A photometer's monochromator has an entrance and an exit slit, each etched in a steel disc 12.7 mm across and 0.1 mm thick, with an opening 0.25 mm wide and 4 mm high. Each disc must stand upright with its centre 24.5 mm above the optical bed, must be turned parallel to the grating's grooves before it is fixed for good, and must pass a cone of light that is 25 mm wide at 120 mm distance while the metal around it stops the rest. The bed has two M3 threads 14 mm apart, 12 mm behind the mount's front plane; a partition stands 0.3 mm or more in front of that plane and a cover 50 mm above the bed, and at two per instrument 3,000 mounts are needed a year, for rooms at 5 to 40 °C.

An upright and a foot at right angles are what an extruded angle already has, so I saw 30 mm lengths of 40 × 20 × 3 mm angle in 6063 aluminium. Only the holes and one shallow recess are machined.

The recess is 13 mm across, 0.3 mm more than the disc, so the disc can be turned and centred before it is bonded. It is 0.5 mm deep, which puts the 0.1 mm disc 0.4 mm below the front face. Nothing then stands out toward the partition.

Behind the disc is a 7 mm hole. The light spreads to about 4 + 2.5 × 25 / 120 = 4.5 mm on its way through the remaining metal, so it passes freely, and the disc keeps a ring nearly 3 mm wide to rest on.

The foot's two 3.4 mm holes let the mount shift 0.2 mm each way on its M3 screws for alignment. Black anodising reduces stray light.

The model, in FreeCAD:

```python
"""Slit mount. A length of angle, drawn on its face, with a recess for the slit."""

import FreeCAD as App
import Part
from FreeCAD import Vector

SEAM = 74
BEAM_Z = 98.5
BEAM_H = BEAM_Z - SEAM
SLIT_SEAT = (13, 0.5)
SLIT_ANGLE = (40, 20, 3)
MOUNT_W = 30
FOOT_HOLES = [(12, -7), (12, 7)]


def prism(points, x0, x1):
    wire = Part.makePolygon([Vector(x0, y, z) for y, z in points + points[:1]])
    return Part.Face(wire).extrude(Vector(x1 - x0, 0, 0))


def holes(places, d, depth, axis):
    return [Part.makeCylinder(d / 2, depth, place, axis) for place in places]


BEAM = [Vector(0, BEAM_H, 0)]

high, foot, t = SLIT_ANGLE
angle = prism([(0, 0), (high, 0), (high, t), (t, t), (t, foot), (0, foot)], -MOUNT_W / 2, MOUNT_W / 2)
cuts = holes(BEAM, 7, t, Vector(0, 0, 1))
cuts += holes(BEAM, SLIT_SEAT[0], SLIT_SEAT[1], Vector(0, 0, 1))
cuts += holes([Vector(v, 0, u) for u, v in FOOT_HOLES], 3.4, t, Vector(0, 1, 0))

result = angle.cut(cuts).removeSplitter()
Part.show(result)
```
